- Holds the upper edge of a robot's plastic body shell to its aluminium roof plate.
- The shell is 3 mm ABS, flat and upright where the part sits. No screw or mark may show outside.
- The roof plate's edge is 3 to 4 mm inside the shell's inner face. It has an M4 thread 12 mm in from that face.
- At one of the part's places the lip of a rubber grommet lies on the plate, 24 mm across and 1.5 mm thick. Its centre is 21.6 mm in from the shell's inner face and 24.9 mm to one side of the screw.
- The shell rises 46 mm above the plate, and a lid leaves 40 mm of height inside. With the lid off, a screwdriver reaches down from above.
- Shells come off for repair and go back on.
- A hand may pull the shell outward with 100 N at one such point.
- 1,200 a year.

No mark outside means glue on the shell, and removal means a screw on the roof. An angle joins the two: one leg bonded upright, one lying on the plate.

It is 5052-H32 sheet, 1.9 mm thick, laser cut and folded once. The bonded leg is 30 mm wide and 28 mm high. Above the bend it has about 24 mm of flat height, so 100 N averages 0.14 MPa in the glue. A line of 0.1 mm is allowed for the adhesive.

The foot reaches 19 mm in from the bonded face, which leaves 7 mm beyond the screw's centre. Its 4.5 mm hole gives the M4 a little play for aligning the shell.

Left square, one inner corner of the foot lands 1.8 mm over the grommet's lip, and can't lie flat on the plate there. So both inner corners are cut off by 6 mm at 45°. That clears the lip by 1 mm and leaves the section across the hole as it is.

A pull at mid-height bends the foot with 100 × 14 = 1.4 N m. Across the hole the section modulus is 15.3 mm³, which gives 91 MPa, about half of yield.

The part in CadQuery (millimetres):

```python
"""Shell lug.

x = 0 is the shell's outer face, 3 mm outside the inner face that the brief measures from, and x points outward. z = 0 is the top of the roof plate.
"""

import cadquery as cq

LIGHT = 1.9
WALL, BOND = 3, 0.1  # formed ABS; glue line
CLEAR = {2: 2.4, 2.5: 2.9, 3: 3.4, 4: 4.5, 5: 5.5, 6: 6.6, 8: 9}  # ISO 273 medium
LUG_W = 30
LUG_H = 28
LUG_SCREW = -15
LUG_CUT = 6  # off the foot's inner corners: clears a grommet's lip on the roof
LUG_X = -WALL - BOND
LUG_OUTLINE = [
    (LUG_X, LUG_H),
    (LUG_X, 0),
    (LUG_SCREW - 7, 0),
    (LUG_SCREW - 7, LIGHT),
    (LUG_X - LIGHT, LIGHT),
    (LUG_X - LIGHT, LUG_H),
]

lug = cq.Workplane("XZ").polyline(LUG_OUTLINE).close().extrude(LUG_W / 2, both=True)

# The inside radius of the bend is one thickness.
lug = (
    lug.edges("|Y")
    .edges(cq.selectors.NearestToPointSelector((LUG_X, 0, 0)))
    .fillet(2 * LIGHT)
)
lug = (
    lug.edges("|Y")
    .edges(cq.selectors.NearestToPointSelector((LUG_X - LIGHT, 0, LIGHT)))
    .fillet(LIGHT)
)

lug = lug.edges("|Z").edges("<X").chamfer(LUG_CUT)
lug = lug.faces("<Z").workplane(origin=(LUG_SCREW, 0, 0)).hole(CLEAR[4])

result = lug
```
